- Sliding link between the front and rear bumper bars of a floor robot. It moves 18 mm and stays where it is pushed.
- Datum: mid-travel, robot centre, x forward; the stem runs on the deck.
- Guides: two channels 10.5 square, centred at x = ±83.
- Bars: 10 × 10 strip, 124 long, level with the stem; 232 over their outer faces.
- Stops: two upright pins, 4.9 diameter and 11 long, meet cap edges at x = ±75. The caps start 10.5 above the deck, and other parts pass 15 above it.
- Switch rollers, 4.8 diameter, bear on the left side at x = 9.6 and the right side at x = 36.4. Each moves 2.3 mm between pressed and free, and must be pressed for the last 6.5 mm: left going back, right going forward.
- Load: 10 N at a bar's end, 62 off centre.
- 30 a year.

A 10 × 10 pine strip, 232 long, runs in the guides with 0.5 mm of play. Sawing gives the strip, and one routing set-up from above adds the rest, so the hollows and pin holes stay in register.

Each end is halved for 10 mm so that a bar can lap over it flush. This is the weakest section: 10 N × 62 mm on 5 × 10 mm gives 620 / 83 = 7.4 MPa, which pine carries.

Blind holes for the pins lie at ±63.55, which is 75 less half the travel and the pin's radius. They are 7 deep, so the pins stand 4 mm proud, 14 above the deck and under the parts above.

A hollow in each side frees a roller. It is 18 long and 2.5 deep, for the lever's 2.3 mm, with 25° ramps that lift the roller out. The left one runs from x = -5.9 to 12.1, the right one from 33.9 to 51.9. They don't overlap, so 7.5 mm of width remains.

The model, in FreeCAD:

```python
"""Stem at mid-travel; z = 0 is its mid-height, 5 mm above the deck."""

import math

import FreeCAD as App
import Part
from FreeCAD import Vector

SIDES = (1, -1)  # left, right
STRIP = 10
STEM_L = 232
TRAVEL = 18
DOWEL_D = 5
DOWEL_DEEP = 7
DOWEL_PLAY = 0.1
BLOCK_L = 16
GUIDE_X = 83
STOP_X = GUIDE_X - BLOCK_L / 2 - TRAVEL / 2 - (DOWEL_D - DOWEL_PLAY) / 2
CAM_L, CAM_DEPTH, CAM_RAMP = 18, 2.5, 25  # a hollow in each side of the stem frees a limit switch's roller
CAM_RUN = 6.5
AXLE_X = 23
SWITCH_HX = -11.5
SWITCH_REACH = 25
SWITCH_RISE = 3.6
SWITCH_LIFT = 6.89
LEVER_PRESS = 5.4
PRESSED = math.radians(SWITCH_LIFT - LEVER_PRESS)
ROLLER_X = SWITCH_HX + SWITCH_REACH * math.cos(PRESSED) - SWITCH_RISE * math.sin(PRESSED)
CAM_OFF = ROLLER_X - TRAVEL / 2 + CAM_RUN + CAM_L / 2  # from the axle line to the middle of each hollow, at half stroke


def cam_corners(side):
    """The hollow in the stem's left or right side, from the end that presses the roller."""
    ramp = CAM_DEPTH / math.tan(math.radians(CAM_RAMP))
    corners = [(-CAM_L / 2, 0), (ramp - CAM_L / 2, CAM_DEPTH), (CAM_L / 2 - ramp, CAM_DEPTH), (CAM_L / 2, 0)]
    return [Vector(AXLE_X - side * (CAM_OFF + along), side * (STRIP / 2 - deep), -STRIP) for along, deep in corners]


stem = Part.makeBox(STEM_L, STRIP, STRIP, Vector(-STEM_L / 2, -STRIP / 2, -STRIP / 2))
cuts = []
for x in (-STEM_L / 2, STEM_L / 2 - STRIP):  # halved for the bars
    cuts.append(Part.makeBox(STRIP, STRIP, STRIP, Vector(x, -STRIP / 2, 0)))
for side in SIDES:  # cams of the limit switches
    corners = cam_corners(side)
    profile = Part.Face(Part.makePolygon(corners + corners[:1]))
    cuts.append(profile.extrude(Vector(0, 0, 2 * STRIP)))
for x in (-STOP_X, STOP_X):  # for the stop pins
    cuts.append(Part.makeCylinder(DOWEL_D / 2, DOWEL_DEEP, Vector(x, 0, STRIP / 2 - DOWEL_DEEP)))
for tool in cuts:
    stem = stem.cut(tool)

result = stem.removeSplitter()
Part.show(result)
```
